Where two trusses of a load frame meet, their chords need tying together above and below. Each corner has four of these parts: one on either side of its centre line, at top and bottom. Opposite ones meet on that line and are welded there.

Datum: on the centre line, 1,410 mm from the machine's middle, x outward. The chord is 360 mm wide. Its outer face runs from (1359, 424) back at 30° to the centre line. A 300 mm wide cross beam lies across the corner from x = 15 to 315. A closing plate stands at x = 1359. Under the lower pair lies a 59.5 mm seat plate, which brings in the legs' load; it is welded on from x = 85 to 1205, and reaches 407.5 mm to either side of the centre line.

A hard stop brings up to 316 kN from one leg into each side of a corner. The shop cuts plate up to 1,250 mm wide. The frame is welded and painted, and stays indoors. 480 a year.

One plate for the whole corner would be 1,359 x 2,175 mm, and even its shorter side is too much for the 1,250 mm cutting width. As a half it is 1,359 x 1,087 mm and fits, and the same piece turned over serves the other side.

The outline follows its neighbours. One edge lies on the centre line for the butt weld, one against the closing plate, and one flush with the chord's outer face as far as (211, 1087). From there the edge runs square to the chord across its whole width. The inner edge stands 15 mm clear of the cross beam, which leaves a ledge for a fillet weld.

If the edge on the centre line were square but for a 0.5 mm break, the butt weld wouldn't go right through the 12 mm plate. So that edge has a bevel 5 mm deep at 30° on both faces, which leaves a 2 mm root face and lets the piece still be turned over. The seam is welded from both sides, its root ground out before the second, and ground flush before cross beam and seat plate cover it.

It is laser cut from 12 mm S355, which welds readily to the box sections. The two bevels are milled, and three 14 mm holes are drilled, with their mouths chamfered. The other edges are broken by 0.5 mm so that paint holds on them.

The part in FreeCAD (millimetres):

```python
"""Gusset."""

import math

import FreeCAD as App
import Part
from FreeCAD import Vector

EDGE_BREAK = 0.5  # round both faces except along the seam, and at the holes' mouths
SIDE_R = 1752
END_R = 2769
PLATE_T = 12
GUSSET_R, GUSSET_Y = 1410, 860  # inner edge; where it ends along a chord
SEAM_BEVEL, SEAM_ANGLE = 5, 30  # depth from each face, for a double V on the centre line; a 2 mm root face stays


def chord_end(r):
    """How far along a truss its line at r meets the end plate."""
    return (END_R - r * math.cos(math.radians(60))) / math.sin(math.radians(60))


END_W = 2 * (SIDE_R * math.sin(math.radians(60)) - chord_end(SIDE_R) * math.cos(math.radians(60)))
GUSSET_TIP = App.Rotation(Vector(0, 0, 1), 60).multVec(Vector(SIDE_R, -GUSSET_Y, 0))
GUSSET_OUTLINE = [(0, 0), (END_R - GUSSET_R, 0), (END_R - GUSSET_R, END_W / 2), (GUSSET_TIP.x - GUSSET_R, GUSSET_TIP.y),
                  (0, GUSSET_TIP.y - (GUSSET_TIP.x - GUSSET_R) * math.tan(math.radians(60)))]
GUSSET_HOLES = [(r - GUSSET_R, y) for r, y in ((1920, 485), (2290, 485), (2635, 300))]
HOLE_D = 14


def prism(points, direction):
    """Extrudes the polygon through the points."""
    return Part.Face(Part.makePolygon(points + points[:1])).extrude(direction)


part = prism([Vector(x, y, 0) for x, y in GUSSET_OUTLINE], Vector(0, 0, PLATE_T))
part = part.makeChamfer(EDGE_BREAK, [e for e in part.Edges if e.BoundBox.ZLength < 0.01])

run = SEAM_BEVEL * math.tan(math.radians(SEAM_ANGLE))
for z in (0, PLATE_T):  # the seam's bevels, along the whole edge
    corners = [(run, z), (0, z + SEAM_BEVEL), (-run, z), (0, z - SEAM_BEVEL)]
    part = part.cut(prism([Vector(-END_R, y, h) for y, h in corners], Vector(2 * END_R, 0, 0)))

for x, y in GUSSET_HOLES:
    part = part.cut(Part.makeCylinder(HOLE_D / 2, PLATE_T, Vector(x, y, 0)))
    # chamfer at both mouths of a through hole
    for z, direction in ((0, Vector(0, 0, 1)), (PLATE_T, Vector(0, 0, -1))):
        part = part.cut(Part.makeCone(HOLE_D / 2 + EDGE_BREAK, HOLE_D / 2, EDGE_BREAK, Vector(x, y, z), direction))

result = part.removeSplitter()
Part.show(result)
```
